Where a 25 kV cable enters its elbow plug, the cable's earthed screen stops and the field must be spread gently. This part does that, seals on the cable and earths the plug's skin. Measured down from the probe's axis, the skin ends at 105 mm. Its socket there is 54 mm across and 15 deep, with a 51 mm bore above that should run on flush. A live liner, 33 mm across, ends at 92 mm and needs at least 70 mm of insulated cable surface to the earthed side. Insulating rubber will be injected from above and must not trap air at the bottom. The cable's insulation measures 24.9 to 29.0 mm, and a 14 AWG drain wire has to be tied on from either side. Flooded cabinets are normal; make 50,000 a year.

Conductive EPDM suits all three jobs, and injection moulding gives the shape in one shot. A spigot 54 mm across and 15 long fills the socket and leaves a large area for a conductive joint.

Inside, a funnel narrows from 51 mm at the top to 24 mm at 166 mm, a slope of about 10° that leads the earthed surface away from the cable gradually. That leaves 74 mm from the live liner. The funnel's core draws upward and the cable's core downward.

The cable bore is 23 mm, so the smallest cable stretches it 8% and the largest 26%. At the mouth it flares to 29.5 mm, wider than any insulation in the range, to start the push.

A vent through the wall at the funnel's narrow end lets air out during injection. Two opposite tabs, 8 mm thick with 5 mm holes, take the drain wire on either side.

The part in build123d (millimetres):

```python
"""Cable entrance."""

from functools import cache
from build123d import *

WALL = 3
LEG_BORE_R = 25.5
BLEND_R = 4
RIDGE_Z = -105
TIP_Z, TIP_R, NECK_Z, CONE_R = -195, 16.5, -172, 26
SPIGOT_R, SPIGOT_L = 27, 15  # butts on a shoulder in the shield, flush with its bore
CABLE_R = 11.5  # cable insulation of 24.9 to 29.0 stretches it 8 to 26%
FLARE_R, FLARE_L = 14.75, 6  # wider than the largest cable's insulation
CONE_LAND = 0.5  # where the stress cone meets the cable
TAB_X, TAB_Z, TAB_R, TAB_T, TAB_ROOT, TAB_HOLE = 27.5, -146, 6.5, 8, 25, 5
VENT_Z, VENT_R = -165, 3
VENT_THROAT = 1  # the stress cone ends at the vent, so that no air is shut in
GRIP, PLAY = 0.5, 0.5  # a side, where rubber grips or clears
LUG_D = 17.462
LUG_TOP = 10
BARREL_Z = -74
BARREL_DEPTH = 46
CRIMP_Z = BARREL_Z + BARREL_DEPTH


def half_section(corners):
    """A face on the XZ plane through corners (x, z) or (x, z, fillet)."""
    with BuildSketch(Plane.XZ) as half:
        with BuildLine():
            Polyline([c[:2] for c in corners], close=True)
        make_face()
        for x, z, radius in (c for c in corners if len(c) == 3):
            fillet(half.vertices().sort_by_distance((x, z, 0))[0], radius)
    return half.sketch


def turned(axis, *corners):
    with BuildPart() as body:
        revolve(half_section(corners).faces(), axis)
    return body.part


def blended(first, second, radius):
    """Two bodies with a fillet where they meet."""
    with BuildPart() as both:
        add(first)
        add(second)
        fillet(both.edges(Select.NEW), radius)
    return both.part


def cable_mandrel():
    """Cable bore and its flared mouth; above the funnel's narrow end it cuts nothing from this part."""
    pocket = LUG_D / 2 - GRIP
    return turned(Axis.Z, (0, TIP_Z), (FLARE_R, TIP_Z), (CABLE_R, TIP_Z + FLARE_L, BLEND_R), (CABLE_R, BARREL_Z),
                  (LUG_D / 2 + 2 * PLAY, CRIMP_Z), (pocket, CRIMP_Z + WALL), (pocket, LUG_TOP), (0, LUG_TOP))


@cache
def entrance_skin():
    with BuildPart() as tabs:
        with BuildSketch(Plane.XZ) as ears:
            with Locations((0, TAB_Z)):
                Polygon((TIP_R, -TAB_ROOT / 2), (TAB_X + 2 * TAB_R, 0), (TIP_R, TAB_ROOT / 2), align=None)
            fillet(ears.vertices().sort_by(Axis.X)[-1], TAB_R - 1)
            with Locations((TAB_X, TAB_Z)):
                Circle(TAB_HOLE / 2, mode=Mode.SUBTRACT)
        extrude(amount=TAB_T / 2, both=True)
        fillet(tabs.edges().filter_by(Plane.XZ), 1)
        mirror(about=Plane.YZ)
    top = RIDGE_Z + SPIGOT_L
    cone = turned(Axis.Z, (0, top), (SPIGOT_R, top), (SPIGOT_R, RIDGE_Z), (CONE_R, RIDGE_Z),
                  (TIP_R, NECK_Z, 40), (TIP_R, TIP_Z, 1), (0, TIP_Z))
    return blended(cone, tabs.part, 0.8)


@cache
def stress_cone():
    """The entrance's funnel, which carries on the cable's screen and spreads its field."""
    top, end = RIDGE_Z + SPIGOT_L, VENT_Z - VENT_THROAT
    return turned(Axis.Z, (0, top), (LEG_BORE_R, top), (CABLE_R + CONE_LAND, end), (0, end))


def vent_pin():
    """The air leaves here as the insulation goes in."""
    tip, root = -CABLE_R - CONE_LAND / 2, -2 * CABLE_R
    return Pos(Z=VENT_Z) * turned(Axis.X, (tip, 0), (tip, 0.8 * VENT_THROAT), (root, 2 * VENT_R), (root, 0))


with BuildPart() as entrance:
    add(entrance_skin())
    add([stress_cone(), cable_mandrel(), vent_pin()], mode=Mode.SUBTRACT)

result = entrance.part
```
